Halfway along a robot's rotating forearm tube, a service opening must be closed against dust. Its flat rim is 16 mm wide; with x forward along the tube, the opening inside it is a belt round circles of 40 mm radius at x = 42 and x = −26 and of 12 mm radius at x = −72. An 8 mm air hose and a 6 mm lead leave side by side at x = 0, and an 18 mm cable bundle on the tube's axis, 98 mm below the part, has to be held by a clip whose screw stands at x = 50, 22 mm to one side. We build 1,500 a year, and fitters open it to change cables.

Since the rim is flat, a flat plate will do, and laser cutting handles the odd outline and every hole without a tool. It is 3 mm mild steel, tumbled and painted, 198 mm long and 112 mm wide, so it covers the rim to its edge.

Four 5.5 mm holes for M5 screws lie 8 mm from the edge, in the middle of the rim, with room for a soft gasket on both sides of them. Only four screws have to come out to reach the cables. A 20 mm hole at x = 0 takes a rubber grommet with a port for the hose and one for the lead. The 6.6 mm hole at x = 50 carries an M6 spacer post that reaches in to the bundle. Clip and post therefore come out together with the plate.

The model, in CadQuery:

```python
"""Hatch."""

import math
import cadquery as cq


def polar(r, angle, start=(0, 0)):
    return start[0] + r * math.cos(math.radians(angle)), start[1] + r * math.sin(math.radians(angle))


CLEAR = {3: 3.2, 4: 4.5, 5: 5.5, 6: 6.6, 8: 9, 10: 11, 12: 13.5, 16: 17.5, 24: 26}
HATCH = ((42, 0, 56), (-26, 0, 56), (-72, 0, 28))
HATCH_T = 3
HATCH_SCREWS = (5, ((90, 0), (8, 48), (-92, 0), (8, -48)))
GROMMET = (20, 23)
CLIP = {"Wrist": (18, 15, 2, 22)}
POST_AT = (50, -CLIP["Wrist"][3])
POST_SCREW = (6, (POST_AT,))

(x1, _, r1), (x2, _, r2), (x3, _, r3) = HATCH
# angle at which the outline leaves the middle circle for the small one
leave = 180 - math.degrees(math.acos((r2 - r3) / (x2 - x3)))
middle = (90 + leave) / 2

hatch = (
    cq.Workplane("XY")
    .moveTo(x1, -r1)
    .threePointArc((x1 + r1, 0), (x1, r1))
    .lineTo(x2, r2)
    .threePointArc(polar(r2, middle, (x2, 0)), polar(r2, leave, (x2, 0)))
    .lineTo(*polar(r3, leave, (x3, 0)))
    .threePointArc((x3 - r3, 0), polar(r3, -leave, (x3, 0)))
    .lineTo(*polar(r2, -leave, (x2, 0)))
    .threePointArc(polar(r2, -middle, (x2, 0)), (x2, -r2))
    .close()
    .pushPoints([(0, 0)]).circle(GROMMET[0] / 2)
    .pushPoints(POST_SCREW[1]).circle(CLEAR[POST_SCREW[0]] / 2)
    .pushPoints(HATCH_SCREWS[1]).circle(CLEAR[HATCH_SCREWS[0]] / 2)
    .extrude(HATCH_T)
)

result = hatch
```
